Design the pivot pin that joins the two front links of a prosthetic knee to the block between them. Distances count from the middle of the knee.
- The links lie from 20.1 to 27.1 mm on each side and turn with the pin. Their bores are 9.96 mm, and the pin must sit tight in them.
- The block, or at the links' lower end the knee's frame, turns on it in two lined dry bushes, 10 mm in bore, from 11 to 20 mm on each side. The lower pin also carries an air cylinder between them.
- An M5 × 8 screw with a flat head, 14 mm across and 1.5 mm high, closes each end. Its head lies in a recess in the link's outer face, 14.4 mm across and 1.5 mm deep, and must end level with the link.
- Load: up to 6 kN across the pin at roll-over, reversing every step.
- Sweat and rain reach it.
- 1,200 a year. Heat treatment available: quench and temper.

Dry bushes need a hard, smooth, rust-resistant surface. That leads to 420 stainless, turned, hardened to 48 HRC with a 200 °C temper, and ground.

The diameter is 9.98 mm along the whole length. That gives 0.02 mm of play in the bushes and 0.02 mm of press in the links, so one grinding pass serves both and no shoulder weakens the pin. It is 51.2 mm long, so the 1.5 mm screw heads finish level with the links.

Each end carries 3 kN about 7.9 mm from the middle of its bush. That bends the pin with 24 N m, or about 260 MPa, far below what the hardened steel stands. The M5 threads are 10 mm deep, and their pilot holes meet in the middle. Chamfers of 0.3 mm lead the ends into bushes and links.

The model, in CadQuery:

```python
"""Long axle."""

import cadquery as cq

PITCH = {3: 0.5, 4: 0.7, 5: 0.8, 6: 1, 8: 1.25, 10: 1.5}
AXLE_D = 10
AXLE_PLAY = 0.02
AXLE_EDGE = 0.3
AXLE_SCREW = 5
AXLE_THREAD = 10
AXLE_SINK = 5.6
WAFER_H = 1.5
FLANGE_T = 1
SIDE_PLAY = 0.1
BLOCK_HALF = 19
LINK_INNER, LINK_T = BLOCK_HALF + FLANGE_T + SIDE_PLAY, 7
LINK_OUTER = LINK_INNER + LINK_T

half = LINK_OUTER

end, r = half - WAFER_H, (AXLE_D - AXLE_PLAY) / 2
pilot = AXLE_SCREW - PITCH[AXLE_SCREW]
axle = (
    cq.Workplane("XY")
    .cylinder(2 * end, r)
    .faces("|Z")
    .edges()
    .chamfer(AXLE_EDGE)
    .faces(">Z")
    .workplane()
    .hole(pilot)
)
for side in (">Z", "<Z"):
    axle = axle.faces(side).workplane().cskHole(AXLE_SCREW, AXLE_SINK, 90, depth=AXLE_THREAD)

result = axle
```
